The plastic cover on a robot's wrist joint has to keep welding dust and fine spatter off a circuit board. It needs a seal.

- The housing is a round barrel, 78 mm outside and 72 mm inside, cut off at 20° from square. The seal lies on that flat sloping rim.
- The cover stops on three pillars inside the barrel, which leave 1.3 mm between rim and cover. The height may vary by a few tenths.
- Three M3 screws hold the cover, whose wall is only 2.2 mm thick, so the seal must not push hard.
- Technicians lift the cover for service; the seal should stay with the housing.
- There is no pressure difference.
- 900 a year.

With a fixed gap and a thin plastic cover, the seal must be soft. Solid rubber would need a close gap or push the cover up between its screws, so I choose foam.

The sheet is 2 mm thick and is squeezed to 1.3 mm, or 35%. If the gap varies by 0.3 mm either way, the squeeze stays between 20 and 50%.

A round barrel cut at 20° has an elliptical rim. The outline is therefore 83.0 x 78 mm outside and 76.6 x 72 mm inside, which covers the rim exactly. It is flat with one thickness, so a simple knife die cuts it from sheet. It is glued to the housing's rim, so it stays there when the cover comes off.

The part in FreeCAD (millimetres):

```python
"""Small cap gasket."""

import math
import FreeCAD as App
import Part
from FreeCAD import Vector

CAP_SLANT = 20
GASKET = 2
RIM = 3

barrel = 78


def ellipse_face(radius):
    edge = Part.Ellipse(Vector(0, 0, 0), radius / math.cos(math.radians(CAP_SLANT)), radius).toShape()
    return Part.Face(Part.Wire([edge]))


outer = ellipse_face(barrel / 2).extrude(Vector(0, 0, GASKET))
inner = ellipse_face(barrel / 2 - RIM).extrude(Vector(0, 0, GASKET))

result = outer.cut(inner)
Part.show(result)
```
